At the top of a sealed diode can, an insulating ring has to carry a thin copper cup at 1200 V from the can and stay gas-tight at both joints for 20 years. Depths are taken from the inner face of the can's top, which has a 31 mm opening: the can's bore is 34.4 mm with a 1.2 mm inside corner radius, the cup's 27 mm flange lies with its underside at 3.2 mm, and a steel tube at the can's voltage, with a 26 mm bore at that end, begins at 7.2 mm. Nitrogen fills the can below the ring. The cup must be free to flex between 12.8 and 23 mm diameter, insulating potting will fill the space above it, and service runs from -40 to 125 °C, with 20,000 rings needed per year.

Alumina is gas-tight, and it can be metallised and brazed to both steel and copper. Pressed, fired and ground, it needs a shape open from both ends.

The ring is 34.3 mm across and 6.2 mm high. Its upper edge is rounded to 1.2 mm, so it seats fully in the can's corner and locates itself in the furnace. A 27.4 mm recess, 3.2 mm deep, centres the cup with 0.2 mm all round.

The ledge under the cup is 3 mm thick with a 23 mm bore: it holds a 2 mm wide joint and leaves the rest of the cup free. From the cup down the bore and out to the can the surface path is 8.6 mm. Above the cup it is only about 5 mm, so that side depends on the potting. The ring ends 1 mm above the steel tube, which opens a shorter way inside the can: 3.1 mm down the ring's bore and chamfer, then 1.6 mm through the nitrogen to the tube's edge, 4.7 mm in all. Even 1 mm of nitrogen at atmospheric pressure stands off about 4 kV, so this side holds 1200 V as long as the gas stays dry.

CAD program (build123d, mm):

```python
"""Top insulator. Its rounded rim seats in the can's corner, its recess centres the cup. Stock is ground off.

z = 0 is the ring's underside; its top, at z = 6.2, meets the inner face of the can's top.
"""

from build123d import *

PLAY = 0.2  # all round the cup in its recess
BRAZE = 0.1  # across, for the filler in round joints
CHIP = 0.2  # chamfer that keeps a ceramic's edges from chipping
CAN_D = 36
CAN_R = 2
CAN_T = 0.8
SEAL_T, SEAL_DEPTH, SEAL_BORE = 3, 4, 23  # the ledge: its thickness, its depth under the outer face of the can's top, its bore
CUP_D = 27
CAN_BORE = CAN_D - 2 * CAN_T
SEAL_D = CAN_BORE - BRAZE
SEAL_H, SEAL_R, SEAL_RECESS = SEAL_T + SEAL_DEPTH - CAN_T, CAN_R - CAN_T, CUP_D + 2 * PLAY
UP = (Align.CENTER, Align.CENTER, Align.MIN)
stock = 0

with BuildPart() as insulator:
    Cylinder(SEAL_D / 2 + stock, SEAL_H + stock, align=UP)
    fillet(insulator.edges().sort_by(Axis.Z)[-1], SEAL_R + stock)
    with Locations((0, 0, SEAL_H + stock)):
        CounterBoreHole(SEAL_BORE / 2, SEAL_RECESS / 2 - stock, SEAL_H - SEAL_T)
    chamfer(insulator.edges().group_by(Axis.Z)[0], CHIP)

result = insulator.part
```
